A desktop braille printer's frame has a long member at each side, which ties front to rear and carries a rail for a moving bridge that can put 40 N on its middle. Measured from the front end, two 35 mm square cross beams butt against its inner side with their middles at 17.5 and 502.5 mm, each held by a central M8 button screw (head 14 x 4.4 mm, 5 mm key) that is tightened from the outer side, while a 32 mm wide rail strip on top takes M4 screws from below at 82 and 444 mm and must be free to shift 0.5 mm until they are tight. Corner gussets, a tray and a cable chain or control box fasten anywhere along it with M5 and M6 nuts for an 8 mm slot; 80 are needed a year, for indoor use.

Fittings must go anywhere along the beam, so I use 35 mm T-slot profile in 6063-T6, sawn to 520 mm to end flush with the cross beams. It needs only four drilled holes.

The M8 heads sit behind the lips of the inner slot. Two 6.5 mm holes through the beam let the 5 mm key reach them from outside. Two 5 mm holes run from bottom to top at 82 and 444 mm. An M4 screw has 0.5 mm of play all round in them, which is the shift that the rail strip needs, and its head disappears in the lower slot.

The 2.1 mm lips at top and bottom alone give about 30,000 mm4. With 40 N in the middle of 485 mm the beam sags 40 x 485^3/(48 x 69,000 x 30,000) = 0.05 mm.

The part in FreeCAD (millimetres):

```python
"""Side beam, drawn standing on its front end: z is the distance from that end, and +y (REAR below) is the beam's underside."""

import FreeCAD as App
import Part
from FreeCAD import Vector

FRAME_D = 520
PROFILE, PROFILE_R = 35, 2  # T-slot profile, slot 8
SLOT_W, LIP, CAVITY_W, CAVITY_KNEE = 8.2, 2.1, 19, 11
CORE = 12
CORE_HOLE = 6.8
VOID, VOID_AT = 4.4, 13.4
KEY_HOLE_D = 6.5  # lets a key through the side beam to the core screw
CROSS_Y = (PROFILE / 2, FRAME_D - PROFILE / 2)
STRIP_SCREW_X, STRIP_SCREW_HOLE_D = (38, 400), 5  # from below, with play: the right rail is lined up by the bridge, then tightened
Y_RAIL_END = 482
RIGHT = Vector(1, 0, 0)
REAR = Vector(0, 1, 0)


def holes(points, normal, d, depth):
    """Holes into a face with that outward normal."""
    return [Part.makeCylinder(d / 2, depth, Vector(*p), -normal) for p in points]


def rounded_bar(x, y, width, radius):
    """A square bar along the beam, centred on x, y, with rounded long edges."""
    bar = Part.makeBox(width, width, FRAME_D, Vector(x - width / 2, y - width / 2, 0))
    return bar.makeFillet(radius, [e for e in bar.Edges if e.BoundBox.ZLength > FRAME_D - 0.01])


def profile_bar():
    half = PROFILE / 2
    side = [(half + 1, SLOT_W / 2), (half - LIP, SLOT_W / 2), (half - LIP, CAVITY_W / 2), (CAVITY_KNEE, CAVITY_W / 2), (CORE / 2, CAVITY_W / 2 - CAVITY_KNEE + CORE / 2)]
    points = [Vector(x, y, 0) for x, y in side + [(x, -y) for x, y in reversed(side)]]
    slot = Part.Face(Part.makePolygon(points + points[:1])).extrude(Vector(0, 0, FRAME_D))

    bar = rounded_bar(0, 0, PROFILE, PROFILE_R)
    bar = bar.cut([slot.rotated(Vector(0, 0, 0), Vector(0, 0, 1), angle) for angle in (0, 90, 180, 270)])

    mouth_edges = []
    for e in bar.Edges:
        x, y = abs(e.CenterOfMass.x), abs(e.CenterOfMass.y)
        if abs(min(x, y) - SLOT_W / 2) < 0.01 and max(x, y) > half - 0.01:
            mouth_edges.append(e)
    bar = bar.makeFillet(1, mouth_edges)

    voids = [rounded_bar(x, y, VOID, 1) for x in (-VOID_AT, VOID_AT) for y in (-VOID_AT, VOID_AT)]
    return bar.cut(voids + [Part.makeCylinder(CORE_HOLE / 2, FRAME_D)])


beam = profile_bar()
beam = beam.cut(holes([(PROFILE / 2, 0, z) for z in CROSS_Y], RIGHT, KEY_HOLE_D, PROFILE))
beam = beam.cut(holes([(0, PROFILE / 2, Y_RAIL_END - x) for x in STRIP_SCREW_X], REAR, STRIP_SCREW_HOLE_D, PROFILE))

result = beam
Part.show(result)
```
